The battery plug of a drone is pushed in and pulled out by hand, with up to 60 N. A bracket must carry its socket on the front of a leg. Annual need: 500.

Datum: the socket's vertical axis and the top of its flange, seen from the front.
- Socket: body 15.6 x 8.2 mm, long side across, rising through the bracket. The flange bears from below, 28 mm long, with M2.5 screws 11 mm to either side and nuts on top.
- The leg's flat front face is 10.5 mm behind the axis.
- Two M3 screws already in the leg can be shared. They are 17 and 37 mm to the right and 12 mm up.
- The battery slides out past a line 48 mm to the right; stay clear of it.
- Dry outdoor use.

The socket needs a level floor and the leg an upright face, so one bend does the job. I cut the blank by laser from 2 mm 5052-H32, which takes an inside bend radius of 2 mm without cracking.

The floor runs from 16 mm left of the axis, 2 mm past the flange, to 42 mm on the right, inside the battery's line. Its opening has 0.3 mm of play all round, so the screws locate the socket.

The tab is only 30 mm wide and covers just the two leg screws, with 5 mm beyond each hole centre. To its left the floor stops 4 mm short of the leg, which leaves the end of the bend free.

The weakest place is beside the socket's opening, where 6.7 mm of width remains. The far screw's half of the load crosses it: 30 N x 19 mm = 570 N mm on 4.5 mm³ gives about 130 MPa, against a yield of about 190.

The part in FreeCAD (millimetres):

```python
"""Socket bracket. Takes the push and pull on the power socket into two screws of the leg.

The origin is on the leg's front face, 10.5 mm behind the socket's axis and level with the top of its flange; the front is -y.
"""

import math

import FreeCAD as App
import Part
from FreeCAD import Vector

SHEET = 2  # thickness of the leg and of the frame behind it, both glass-epoxy
M3_CLEAR = 3.2
FRAME_Y = 35  # from the drone's middle to the inner face of that frame
LEG_Y = FRAME_Y + SHEET
HEAD_BOLTS = [(41, 271), (61, 271)]
POWER_BODY = (15.6, 8.2)
POWER_FLANGE, POWER_SCREWS, M2_5_CLEAR = (28, 3), 22, 2.7  # XT60E: length and thickness of the flange, pitch of its screws
POWER_AT = (-78, -49.5, 256)  # the socket's mouth
BRACKET_T, BRACKET_BEND, BRACKET_EDGE, BRACKET_REACH, BRACKET_PLAY = 2, 2, 5, 19.5, 0.3
FRONT = Vector(0, -1, 0)


def outline(corners):
    """A face from the square corners (x, y, radius), anticlockwise."""
    edges = []
    ends = []
    for i, (x, y, radius) in enumerate(corners):
        corner = Vector(x, y, 0)
        before = (Vector(*corners[i - 1][:2], 0) - corner).normalize()
        after = (Vector(*corners[(i + 1) % len(corners)][:2], 0) - corner).normalize()
        start, end = corner + before * radius, corner + after * radius
        if ends:
            edges.append(Part.LineSegment(ends[-1][1], start).toShape())
        if radius:
            middle = corner + (before + after) * (radius * (1 - math.sqrt(0.5)))
            edges.append(Part.Arc(start, middle, end).toShape())
        ends.append((start, end))
    edges.append(Part.LineSegment(ends[-1][1], ends[0][0]).toShape())
    return Part.Face(Part.Wire(edges))


BRACKET_AT = (POWER_AT[0], -LEG_Y - SHEET, POWER_AT[2] + POWER_FLANGE[1])  # on the front left leg, level with the bracket's underside
BRACKET_HOLES = [(-x - BRACKET_AT[0], z - BRACKET_AT[2]) for x, z in HEAD_BOLTS]
BRACKET_LEFT, BRACKET_TAB, BRACKET_TOP = -POWER_SCREWS / 2 - BRACKET_EDGE, [BRACKET_HOLES[1][0] - BRACKET_EDGE, BRACKET_HOLES[0][0] + BRACKET_EDGE], BRACKET_HOLES[0][1] + BRACKET_EDGE
BRACKET_ROUND = BRACKET_BEND + BRACKET_T


def bracket_floor():
    """From the start of the bend forward, with the socket's opening."""
    socket_y = POWER_AT[1] - BRACKET_AT[1]
    up = Vector(0, 0, BRACKET_T)
    floor = outline([(BRACKET_LEFT, -BRACKET_REACH, 3), (BRACKET_TAB[1], -BRACKET_REACH, 10), (BRACKET_TAB[1], -BRACKET_ROUND, 0), (BRACKET_LEFT, -BRACKET_ROUND, 3)]).extrude(up)
    x, y = [size / 2 + BRACKET_PLAY for size in POWER_BODY]
    floor = floor.cut(outline([(-x, socket_y - y, 0.8), (x, socket_y - y, 0.8), (x, socket_y + y, 0.8), (-x, socket_y + y, 0.8)]).extrude(up))
    for x in (-POWER_SCREWS / 2, POWER_SCREWS / 2):
        floor = floor.cut(Part.makeCylinder(M2_5_CLEAR / 2, BRACKET_T, Vector(x, socket_y, 0)))
    return floor


def bracket_tab():
    """From the end of the bend upward."""
    left, right = BRACKET_TAB
    face = outline([(left, BRACKET_ROUND, 0), (right, BRACKET_ROUND, 0), (right, BRACKET_TOP, 3), (left, BRACKET_TOP, 3)])
    tab = face.rotated(Vector(0, 0, 0), Vector(1, 0, 0), 90).extrude(FRONT * BRACKET_T)
    for x, z in BRACKET_HOLES:
        tab = tab.cut(Part.makeCylinder(M3_CLEAR / 2, BRACKET_T, Vector(x, 0, z), FRONT))
    return tab


def bracket_bend():
    """The quarter ring between the floor and the tab."""
    centre = Vector(BRACKET_TAB[0], -BRACKET_ROUND, BRACKET_ROUND)
    down, diagonal, back = Vector(0, 0, -1), Vector(0, math.sqrt(0.5), -math.sqrt(0.5)), Vector(0, 1, 0)
    outer = [centre + d * BRACKET_ROUND for d in (down, diagonal, back)]
    inner = [centre + d * BRACKET_BEND for d in (back, diagonal, down)]
    profile = Part.Wire([
        Part.Arc(*outer).toShape(),
        Part.LineSegment(outer[-1], inner[0]).toShape(),
        Part.Arc(*inner).toShape(),
        Part.LineSegment(inner[-1], outer[0]).toShape(),
    ])
    return Part.Face(profile).extrude(Vector(BRACKET_TAB[1] - BRACKET_TAB[0], 0, 0))


result = bracket_floor().multiFuse([bracket_bend(), bracket_tab()]).removeSplitter()
Part.show(result)
```
